A small fan holds a window robot on the glass. Design its bladed wheel. Depths are measured from the motor's mounting face towards the inlet.

- Speed 24,000 rpm, anticlockwise seen from the motor; about 3.1 kPa at 3 L/s.
- The motor's boss, 13 mm across, reaches depth 3.5. Outside it, fixed guide vanes reach 2.9.
- A brass hub, 5.5 mm across, lies on the axis from depth 4.2 to 11.4, with a 7.5 mm flange below.
- A separate plate closes the blades on the inlet side, from depth 9.4 to 10.7. It is 65 mm across with a 25 mm inlet, and has to be joined on permanently.
- The drum round it is 71 mm in bore.
- The finished rotor is balanced to G 6.3, so there must be somewhere to take material off.
- Damp air up to 40 °C; 50,000 a year.

At 65 mm and 24,000 rpm the rim runs at 82 m/s. The scale of the stress is ρv² = 1360 × 82² = 9 MPa, which glass-filled nylon carries easily while it stays stiff. It is injection moulded and gated near the hub, so it fills evenly all round.

Nine blades sweep back through 64° round the axis between radii of 14.3 and 31.3 mm. Blades that lean back leave less swirl for the guide vanes to recover. They are 1.15 mm thick at the disc and stand 4 mm high between disc and plate, with their edges reaching 0.3 mm into the plate.

Each blade carries a 1.8 mm stud at 22 mm radius, to be welded into the plate by ultrasound. That is its size once welded, as the model shows it; the stud is moulded at 2.0 mm and its hole at 1.6 mm, so that 0.2 mm a side melts. A thinner tip leads the stud into its hole.

A low ring on the back, from 24 to 27 mm radius, is there to be notched for balance. Its top lies 0.7 mm below the guide vanes. The boss runs the full length of the brass hub.

The model, in CadQuery:

```python
"""Impeller. Backward-curved blades, for a fan that turns anticlockwise seen from the motor. A stud on each is welded into the shroud by ultrasound; its thin tip leads it in.
Hub and shroud fitted, it is balanced to G 6.3 by notches in the ring on its back; they differ from copy to copy and are left off.
Z points towards the motor, whose mounting face is at z = 43.4; a depth in the brief is 43.4 - z."""

import math
import cadquery as cq

DRAFT = 1
LIGHT_PRESS = 0.03
IMPELLER_R = 32.5
BLADES = 9
SHROUD_Z = 32.7
BLADE_Z = 34
DISC_Z = 38
DISC_T = 1.2
BLADE_LINE = ((14.3, 0), (22, -34), (31.3, -64))  # radius and angle
STUD_D, MELT, BALANCE_RING = 1.8, 0.1, (24, 27, 0.6)  # as moulded, the stud is MELT larger all round and its hole MELT smaller: a shear joint of 0.2 a side
INSERT_D = 5.5
BOSS_FOOT = 32


def tan(degrees):
    return math.tan(math.radians(degrees))


def polar(r, turn):
    return cq.Vector(r * math.cos(math.radians(turn)), r * math.sin(math.radians(turn)), 0)


def lathe(*points):
    """Revolves a profile of (radius, z) about Z."""
    return cq.Workplane("XZ").polyline(points).close().revolve(360, (0, 0, 0), (0, 1, 0))


def swept_back(line, width):
    """The outline of a curved blade with round ends, through three points of radius and angle."""
    middle = [polar(r, turn) for r, turn in line]
    centre = cq.Edge.makeThreePointArc(*middle).arcCenter()
    a, b, c = [(p + (p - centre).normalized() * (width / 2)).toTuple()[:2] for p in middle]
    d, e, f = [(p - (p - centre).normalized() * (width / 2)).toTuple()[:2] for p in middle]
    return (
        cq.Workplane("XY")
        .moveTo(*a)
        .threePointArc(b, c)
        .tangentArcPoint(f, relative=False)
        .threePointArc(e, d)
        .tangentArcPoint(a, relative=False)
        .close()
    )


melt = 0  # as welded; MELT here gives the part as moulded

top, (inner, outer, high) = DISC_Z + DISC_T, BALANCE_RING
impeller = cq.Workplane("XY", origin=(0, 0, DISC_Z)).circle(IMPELLER_R).extrude(DISC_T)
impeller = impeller.union(lathe((inner, top), (outer, top), (outer - high, top + high), (inner + high, top + high)))

blade = (
    swept_back(BLADE_LINE, 1.15)
    .extrude(DISC_Z - BLADE_Z + 0.3, taper=DRAFT)
    .mirror("XY")
    .translate((0, 0, DISC_Z))
)
post_r = STUD_D / 2 + 0.4
stud_r = STUD_D / 2 + melt
tip_r = STUD_D / 2 - MELT - 0.05
stud = lathe(
    (0, DISC_Z),
    (post_r + (DISC_Z - BLADE_Z) * tan(DRAFT), DISC_Z),
    (post_r, BLADE_Z),
    (stud_r, BLADE_Z),
    (stud_r, SHROUD_Z + 0.3),
    (tip_r, SHROUD_Z + 0.3),
    (tip_r, SHROUD_Z),
    (0, SHROUD_Z),
).translate(polar(*BLADE_LINE[1]))
blade = blade.union(stud)
for k in range(BLADES):
    impeller = impeller.union(blade.rotate((0, 0, 0), (0, 0, 1), 360 * k / BLADES))

impeller = impeller.union(lathe((0, BOSS_FOOT), (4.6, BOSS_FOOT), (4.8, DISC_Z - 1.2), (6, DISC_Z), (0, DISC_Z)))
bore_r = (INSERT_D - LIGHT_PRESS) / 2
impeller = impeller.cut(
    lathe((0, BOSS_FOOT), (bore_r + 0.3, BOSS_FOOT), (bore_r, BOSS_FOOT + 0.3), (bore_r, top), (0, top))
)

result = impeller
```
